- Outer half of the cover on a powered left knee. Datum: knee axis and the patient's mid-plane.
- The inner half meets it 205 mm out. Two M3 screws come from there, 42 mm below the axis and 40 forward, and 34 above and 58.5 forward.
- The drive is 93 mm across; the encoder on its end reaches 273 mm out.
- The shank's link, 48 mm wide and 251 to 263 mm out, with an eye 100 mm across on the axis, swings from 2° extension to 112° flexion. A separate band closes the skin from 205 to 249 mm.
- The thigh's cover slides over the upper part, in steps of 11 mm over 88. Its lower edge stands 89 to 177 mm above the axis in front and 108 to 196 behind. At the seam its inside is 56.5 mm forward and 49.5 behind. The setting must be readable.
- An 8 mm cable, plugs already on, leaves at the back, 98 mm above the axis and 236 out.
- A 50 mm cap covers the crown.
- 100 a year; no mould.

With no mould allowed, a smooth double-curved cover is best printed: tough resin, 2.5 mm thick, filled and painted.

At the seam the upper part reaches 55 mm forward and 45 behind, so the thigh's cover slides over it with 1.5 mm in front. It ends 198 mm above the axis, which keeps about 2 mm covered at the back at the longest setting. The crown's inside clears the encoder by 1.5 mm on the axis, and by 1.2 mm at the upper edge of its 18 mm end.

The wall is cut away from the seam to 265 mm out wherever the link swings. The shell can then be put on from outside with the link in place, and the band fills what is left below the slot. Near full flexion the slot can crush a finger: one fits into its 16 mm behind the knee, and at 112° the link comes within 6 mm of the cut's upper end, 51 mm above the axis. A longer slot wouldn't cure it, for the shank's cover swings with the link and comes within 6 mm of this one there. So the controller's designer is asked to stop the driven knee at 90°, and the leg mustn't be powered until that is set: the link then stays 51 - 24 = 27 mm from the cut's end, and the shank's cover about 28. Walking takes 60° and sitting 83°. The cut still lets the link through to 112°, but beyond 90° the knee may be bent only by hand, with the drive off and fingers clear of the slot.

Seventeen grooves on the front, 5.5 mm apart with every second one long, form the length scale, read against the thigh cover's edge. The cable's 11 mm hole is open to the seam, so the cable is laid in with its plugs on. Two bosses take bonded M3 inserts, and a shallow recess seats the cap.

CAD program (CadQuery, mm):

```python
"""Left knee shell, the white outer half.

From the knee axis and the patient's mid-plane, X runs down, Y backward and Z outward.
The right shell is built first, with Y forward, and then mirrored.
"""

import math
import cadquery as cq

TRUNK_CABLE = 8
THIGH = 395
THIGH_RANGE = (-22, 66)
LENGTH_STEP = 11
LINK_FACE = 187
NECK_AT = 64
NECK_T = 12


def polar(r, angle):
    return (r * math.cos(math.radians(angle)), r * math.sin(math.radians(angle)))


WALL, SECTIONS = 2.5, 26
SEAM = 205                        # where the white half meets the black one
SLOT = (LINK_FACE + NECK_AT - 2, LINK_FACE + NECK_AT + NECK_T + 2)
KNEE_CROWN, KNEE_FALL = 277, -0.03
THIGH_EDGE, SLEEVE_TOP = 274, -132 - THIGH_RANGE[1]
CAP_D = 50
SLEEVE_LINE = [(-272, 5), (-254, -27), (-222, -43), (-170, -45), (-118, -45), (-72, -45), (-38, -49), (0, -55), (27.5, -47.6), (47.6, -27.5),
               (55, 0), (47.6, 27.5), (27.5, 47.6), (0, 55), (-38, 55), (-72, 55), (-118, 55), (-170, 55), (-222, 53), (-254, 37)]
# inward offset, roll-off of the front, height, fall along X
SLEEVE_LEVELS = [(0, 0, 200, 0), (0, 0, 214, 0), (0, 0, 228, 0), (0, 3, 242, 0), (0, 8, 256, 0), (2, 12, 268, -0.005),
                 (9, 12, 274.5, -0.02), (17, 10, 276.2, KNEE_FALL), (24, 8, KNEE_CROWN, KNEE_FALL)]
KNEE_NOTCH = [(0, 0), (80, 52), (80, -80), (-51, -80), (-51, -30)]
LUGS = [polar(58, 44), (-34, 58.5)]
LOOP_AT, LOOP_HOLE = 236, (-98, -45)
LOOP_BUSH = 3   # a grommet's hole is so much over its cable
KNEE_CAP = cq.Plane(origin=(0, 0, KNEE_CROWN), xDir=(1, 0, -KNEE_FALL), normal=(KNEE_FALL, 0, 1))


def contour(line, by, front):
    """The outline's points, moved inward; the front rolls off further, except round the joint."""
    out = []
    for a, p, b in zip(line[-1:] + line[:-1], line, line[1:] + line[:1]):
        t = ((cq.Vector(*p) - cq.Vector(*a)).normalized() + (cq.Vector(*b) - cq.Vector(*p)).normalized()).normalized()
        roll = front * max(p[1], 0) / 58 * min(max((abs(p[0]) - 40) / 60, 0), 1)
        out.append((p[0] - t.y * by, p[1] + t.x * by - roll))
    return out


def skin(line, levels, wall=0.0):
    """A smooth body lofted through contour lines; with a wall, the room inside it."""
    rows = [[cq.Vector(x, y, z - fall * x - wall) for x, y in contour(line, by + wall, front)] for by, front, z, fall in levels]
    for _ in range(3):  # round the corners between the levels, then space the sections evenly
        cuts = [[p + (q - p) * f for p, q in zip(a, b)] for a, b in zip(rows, rows[1:]) for f in (0.25, 0.75)]
        rows = [rows[0], *cuts, rows[-1]]
    along = [0]
    for a, b in zip(rows, rows[1:]):
        along.append(along[-1] + sum((q - p).Length for p, q in zip(a, b)))
    sections = []
    for n in range(SECTIONS):
        s = along[-1] * n / SECTIONS
        k = max(i for i, length in enumerate(along) if length <= s)
        f = (s - along[k]) / (along[k + 1] - along[k])
        sections.append([p + (q - p) * f for p, q in zip(rows[k], rows[k + 1])])
    sections.append(rows[-1])
    run = [0]
    for a, b in zip(line, line[1:] + line[:1]):
        run.append(run[-1] + math.dist(a, b) ** 0.5)
    wires = [cq.Wire.assembleEdges([cq.Edge.makeSpline(row, periodic=True, parameters=run)]) for row in sections]
    return cq.Workplane(obj=cq.Solid.makeLoft(wires))


# the white half of the skin, hollow and cut to length
room = cq.Workplane("XY", origin=(SLEEVE_TOP, -80, SEAM)).box(80 - SLEEVE_TOP, 160, 330 - SEAM, centered=False)
shell = skin(SLEEVE_LINE, SLEEVE_LEVELS).intersect(room).cut(skin(SLEEVE_LINE, SLEEVE_LEVELS, WALL))

notch = cq.Workplane("XY", origin=(0, 0, SEAM - 1)).polyline(KNEE_NOTCH).close().extrude(SLOT[1] - SEAM + 1)
shell = shell.cut(notch)

cap = cq.Workplane(KNEE_CAP).workplane(offset=-1).circle(CAP_D / 2 + 2).extrude(4)
grooves = (
    cq.Workplane(KNEE_CAP)
    .workplane(offset=-0.9)
    .pushPoints([((CAP_D / 2 + 44) / 2, y) for y in (-7, 7)])
    .rect(44 - CAP_D / 2, 1.2)
    .extrude(3.9)
)
shell = shell.cut(cap).cut(grooves)

# the thigh's scale: a long tick at each step
for k in range(2 * (THIGH_RANGE[1] - THIGH_RANGE[0]) // LENGTH_STEP + 1):
    x = THIGH_EDGE + 11 - THIGH - THIGH_RANGE[1] + k * LENGTH_STEP / 2
    tick = cq.Workplane("XY", origin=(x - 0.4, 54.3, SEAM + 4)).box(0.8, 3.7, 7 if k % 2 else 13, centered=False)
    shell = shell.cut(tick)

# screw lugs along the seam
lug = cq.Workplane("XZ").polyline([(0, 0), (4.5, 0), (4.5, 13), (2, 18), (0, 18)]).close().revolve()
for x, y in LUGS:
    shell = shell.union(lug.translate((x, y, SEAM)))
shell = shell.cut(cq.Workplane("XY", origin=(0, 0, SEAM)).pushPoints(LUGS).circle(2).extrude(7))

# a cable is laid in with its plugs on: its slot is open to the seam
hole = TRUNK_CABLE + LOOP_BUSH
x, y = LOOP_HOLE
shell = shell.cut(cq.Workplane("XY", origin=(x, y, SEAM - 1)).rect(hole - 0.4, 20).extrude(LOOP_AT - SEAM + 1))
shell = shell.cut(cq.Workplane("XZ", origin=(x, y + 10, LOOP_AT)).circle(hole / 2).extrude(20))

result = shell.mirror("XZ")
```
